- Job: holds a steel wheel guard, and the sheet cover behind it, at a fixed distance from the side of a truck's frame. Two posts share one guard.
- Datum: outer face of the frame's side plate, 25 thick, in weldable steel.
- The cover's inner face lies 109 from the datum. The cover is 3 thick with an 11 mm hole on the post's axis.
- The guard, 25 thick and about 11 kg, lies on the cover. An M10 screw comes through both from outside and reaches 17 past the cover's inner face.
- Load: a person stepping on the guard, 1 kN downward, taken by one post at 124 from the datum.
- Indoors, dusty, painted with the frame.
- 800 a year.

The post is a spacer that must also carry a foot on the guard, so it is a short cantilever from the frame plate. Round S235 bar, sawn to 109 and welded to the plate, does this with no shaping.

At the root, 1 kN x 124 mm on a 30 mm bar gives 47 MPa. That diameter also leaves 10 mm of steel round an M10 thread, and a broad seat behind the cover's 11 mm hole.

The thread is 25 deep, more than the 17 the screw reaches. Its core hole ends about 30 from the outer end, so the root, where the bending is greatest, stays solid. The hole is drilled and tapped in a jig before welding.

The model, in CadQuery:

```python
"""Guard post."""

import cadquery as cq

WIDTH = 1050
PLATE = 25
MAST_X = 360
LUG_SHIM = 3
FRAME_X = MAST_X + LUG_SHIM
GUARD_T = 25
COVER_X = WIDTH / 2 - GUARD_T
COVER_T = 3
POST_D = 30
PITCH = {3: 0.5, 4: 0.7, 5: 0.8, 6: 1, 8: 1.25, 10: 1.5, 12: 1.75, 16: 2, 16.66: 1.337, 18: 1, 20: 2.5, 25: 1.5}


def tap(body, m, depth):
    """A thread at its major diameter, and the core hole three pitches deeper."""
    core = round((m - PITCH[m]) * 20) / 20
    return (
        body.faces(">Z").workplane(origin=(0, 0, 0)).hole(m, depth)
        .faces(">Z").workplane(origin=(0, 0, 0)).hole(core, depth + 3 * PITCH[m])
    )


POST_L = COVER_X - COVER_T - FRAME_X - PLATE
length = POST_L
m = 10

post = cq.Workplane("XY").circle(POST_D / 2).extrude(length)
result = tap(post, m, 2.5 * m)
```
